- An intermediate gear in a toy's clockwork: it takes the spring's torque from a slow wheel and passes it, faster, to a crankshaft.
- Datum: its own axis; Z 0 is 0.2 mm below the motor's partition.
- Runs on a fixed 1.5 mm steel pin between the case floor at Z -10.1 and the partition at Z 0.2.
- Driver: 25 teeth, module 0.8, 25° pressure angle, PA6, 15.2 mm away, Z -4.2 to 0.
- Driven: 13 teeth of the same form, PA6, 15.6 mm away, Z -8.2 to -4.5. Below it a wheel of 9.4 mm radius has its top at Z -8.2.
- Step-up over both meshes: about 3.85.
- Chamber radius: 11.7 mm.
- Driver's torque: 0.105 N m, or 0.4 N m in misuse.
- Greased for life; 100,000 a year.

The two ratios multiply to 3.85 with a 13-tooth pinion and a 26-tooth wheel: 25/13 × 26/13. Both belong on one moulding, so no joint carries the torque. Acetal runs well on steel and against the nylon mates.

In misuse the pinion takes 400/10 = 40 N over 4.1 mm of face. That is 40/(4.1 × 0.8) = 12 MPa, and about three times as much at the root. Rounded roots help there.

- The wheel lies from Z -7.7 to -4.7, which leaves 0.5 mm to the gears above and below.
- Wheel and pinion are cored out to a 1.3 mm rim under the teeth, and the web is 1.8 mm. Even walls shrink evenly and keep the teeth round.
- The bore is 1.65 mm, for 0.15 mm of play.
- Hubs reach to 0.2 mm from case and partition. The lower one is 5.4 mm wide to make room for the gate.

The model, in FreeCAD:

```python
"""Centre wheel."""

import math

import FreeCAD as App
import Part
from FreeCAD import Vector

DRAFT = 1.0
DRIVE_MODULE, DRIVE_ANGLE, DRIVE_ROOT_R = 0.8, 25, 0.2  # spring to crankshaft: these teeth bear a foot that is forced, or a key turned the wrong way
BACKLASH = 0.2  # in modules
TOOTH_HEIGHTS = (1, 1.25)  # addendum and dedendum
CENTRE_PINION_Z = 13
CENTRE_Z = 26
CASE_BACK, CASE_WALL, CASE_SEAM, FLOAT = -11.4, 1.3, 0.2, 0.2  # FLOAT is the end play at each face
CASE_FLOOR = CASE_BACK + CASE_WALL
LOW, HIGH = CASE_FLOOR + FLOAT, CASE_SEAM - FLOAT
LEVEL_1, LEVEL_2, LEVEL_GAP = -8.2, -4.7, 0.5  # tops of the two lower gear levels
CENTRE_WEB = 1.8
GEAR_RIM = 1.3
AXLE_D, AXLE_L, AXLE_PLAY, HUB_D = 1.5, 14, 0.15, 3.6  # ISO 2338 pins
GATE_HUB_D = 5.4


def polar(reach, angle):
    return Vector(reach * math.cos(math.radians(angle)), reach * math.sin(math.radians(angle)), 0)


def lean(length, angle=DRAFT):
    """What a drafted face gains over that length."""
    return length * math.tan(math.radians(angle))


def post(d, start, end):
    """A round post along Z that is d across at its end and grows toward its start."""
    height = abs(end - start)
    return Part.makeCone(d / 2 + lean(height), d / 2, height, Vector(0, 0, start), Vector(0, 0, end - start))


def drive_gear(teeth):
    """An involute spur gear's outline with a tooth on +X. An arc at least DRIVE_ROOT_R deep joins the flanks."""
    pitch, angle = DRIVE_MODULE * teeth / 2, math.radians(DRIVE_ANGLE)
    addendum, dedendum = TOOTH_HEIGHTS
    base, tip, root = pitch * math.cos(angle), pitch + DRIVE_MODULE * addendum, pitch - DRIVE_MODULE * dedendum
    half = DRIVE_MODULE * (math.pi / 2 - BACKLASH / 2) / (2 * pitch) + math.tan(angle) - angle
    start = max(base, root + DRIVE_ROOT_R)
    flank = []
    for r in (start, (start + tip) / 2, tip):
        a = math.acos(base / r)
        flank.append((r, math.degrees(half - math.tan(a) + a)))
    edges, step = [], 360 / teeth
    for k in range(teeth):
        turn = k * step
        rise = [polar(r, turn - a) for r, a in flank]
        fall = [polar(r, turn + a) for r, a in flank]
        following = polar(start, turn + step - flank[0][1])
        edges += [
            Part.Arc(*rise).toShape(),
            Part.LineSegment(rise[-1], fall[-1]).toShape(),
            Part.Arc(*fall[::-1]).toShape(),
            Part.Arc(fall[0], polar(root, turn + step / 2), following).toShape(),
        ]
    return Part.Face(Part.Wire(edges))


def inside_rim(teeth):
    """The diameter to which a drive gear is cored out."""
    return DRIVE_MODULE * (teeth - 2 * TOOTH_HEIGHTS[1]) - 2 * GEAR_RIM


def layer(outline, low, high):
    return outline.translated(Vector(0, 0, low)).extrude(Vector(0, 0, high - low))


def axle_hole():
    return Part.makeCylinder((AXLE_D + AXLE_PLAY) / 2, 2 * AXLE_L, Vector(0, 0, -AXLE_L))


wheel = layer(drive_gear(CENTRE_Z), LEVEL_1 + LEVEL_GAP, LEVEL_2)
wheel = wheel.cut(post(inside_rim(CENTRE_Z), LEVEL_1, LEVEL_2 - CENTRE_WEB))
wheel = wheel.fuse(layer(drive_gear(CENTRE_PINION_Z), LEVEL_2, HIGH - FLOAT / 2)).removeSplitter()
wheel = wheel.cut(post(inside_rim(CENTRE_PINION_Z), HIGH, LEVEL_2))
wheel = wheel.multiFuse([post(d, LEVEL_2, end) for d, end in ((GATE_HUB_D, LOW), (HUB_D, HIGH))]).removeSplitter()
wheel = wheel.cut(axle_hole())

result = wheel.removeSplitter()
Part.show(result)
```
